Once a motor's stator slot is full of wire, this piece closes its 3.2 mm mouth, so that no wire can reach the rotor turning at radius 48.6 mm. It slides in from the end of the 160 mm core and rests on the tooth tips at radius 50; there the slot, inside its 0.25 mm liner, is 6.8 mm wide, growing to 7.9 at radius 54, and the liner stands out 3 mm at each end of the core. It must insulate at class F temperatures, leave no bare steel between itself and the liner, and leave at least 122 of the 133 mm² inside the liner to the copper; at 24 to a motor, 480,000 are used a year.

A solid strip 4 mm high would be stiff, but it would take another 22 mm² from the copper. A thin flat strip saves that space but only butts against the liner at its edges. So the wedge is a channel: a 0.5 mm web over the mouth and two legs that lap the liner up to radius 54, with wire filling the room between them.

Glass-polyester is stiff enough to be pushed in from the end, insulates, and stands the heat. As the section is constant, it is pultruded and simply sawn to length.

The web is 6.8 mm wide across a 3.2 mm mouth, so it cannot drop through. The legs splay with the slot's flanks, and the outer corners are rounded to 1 mm. A length of 166 mm takes it to the ends of the liner's cuffs, so the lap runs the whole way.

The model, in FreeCAD:

```python
"""Slot wedge."""

from math import cos, radians, sin, tan

import FreeCAD as App
import Part
from FreeCAD import Vector

CORE_L = 160
SLOTS = 24
TOOTH_W = 5.8
SLOT_R0 = 50
FILM, CUFF, WEDGE_H, WEDGE_T = 0.25, 3, 4, 0.5  # the wedge is a channel whose legs lap the liner


def outline(*corners):
    """A polygon through (u, v), or (u, v, radius) where the corner is rounded."""
    points = [Vector(0, c[0], c[1]) for c in corners]
    edges = []
    last = points[-1]  # the last corner must be sharp
    for i, corner in enumerate(corners):
        point = points[i]
        if len(corner) == 2:
            edges.append(Part.makeLine(last, point))
            last = point
            continue
        r = corner[2]
        back = (points[i - 1] - point).normalize()
        ahead = (points[(i + 1) % len(points)] - point).normalize()
        half = back.getAngle(ahead) / 2
        start = point + back * (r / tan(half))
        end = point + ahead * (r / tan(half))
        middle = point + (back + ahead).normalize() * (r / sin(half) - r)
        edges.append(Part.makeLine(last, start))
        edges.append(Part.Arc(start, middle, end).toShape())
        last = end
    return Part.Face(Part.Wire(edges))


def wedge_form(inset=0):
    """Corners of the wedge's outside, which lies on the tooth tips and against the liner; with inset, of its inside."""
    half, floor, top = radians(180 / SLOTS), SLOT_R0 + inset, SLOT_R0 + WEDGE_H
    narrow, wide = (r * tan(half) - (TOOTH_W / 2 + FILM + inset) / cos(half) for r in (floor, top))
    return [(-wide, top), (-narrow, floor, 2 * WEDGE_T - inset), (narrow, floor, 2 * WEDGE_T - inset), (wide, top)]


WEDGE = outline(*wedge_form(), *wedge_form(WEDGE_T)[::-1])

wedge = WEDGE.extrude(Vector(CORE_L + 2 * CUFF, 0, 0))

result = wedge
Part.show(result)
```
